Two levers in a breaker mechanism hook onto each other, edge to edge. Both are only 2.5 mm thick, so they have to stay in one plane. Each turns on its own 4 mm pin between two side plates whose inner faces are 25 mm apart. I need the part that keeps a lever in the middle, one on each side of it: four per breaker, 400,000 a year.

The lever must still turn freely, with about 0.1 mm of side play on each side. Its bore is 4.1 mm.

Watch the room round the pin. With the handle at ON, a coil spring of 7.5 mm outside diameter passes at right angles to the pin, and their axes are only 6.8 mm apart. The spring moves with every operation and must not rub. Side forces are slight; the pin carries the real load.

A plain tube on the pin is enough, since it only has to fill a gap. The length is what matters: (25 − 2.5)/2 − 0.1 = 11.15 mm. The lever can then shift 0.1 mm either way. Even if two levers shift in opposite directions, they still meet over 2.3 of their 2.5 mm.

To hold that length the tube is sawn slightly long, tumbled, and then ground on its ends.

The spring limits the outside. Its flank comes within 6.8 − 3.75 = 3.05 mm of the pin's axis, so a 6.1 mm tube would touch it. I take 5.5 mm, which leaves 0.3 mm. The bore is 4.2 mm and slips over the 4 mm pin. The wall is then 0.65 mm, and its end still bears on the lever all round the 4.1 mm bore. Precision steel tube, S355, comes close to these diameters, so only the ends need work.

The model, in CadQuery:

```python
"""Spacer."""

import cadquery as cq

LEVER_T = 2.5
SIDE_PLAY = 0.1
FRAME_X = 12.5
PIN_D = 4
SPACER_D = 5.5
SPACER_L = FRAME_X - LEVER_T / 2 - SIDE_PLAY

outer = SPACER_D
bore = PIN_D + 0.2
length = SPACER_L

result = cq.Workplane("XY").circle(outer / 2).circle(bore / 2).extrude(length)
```
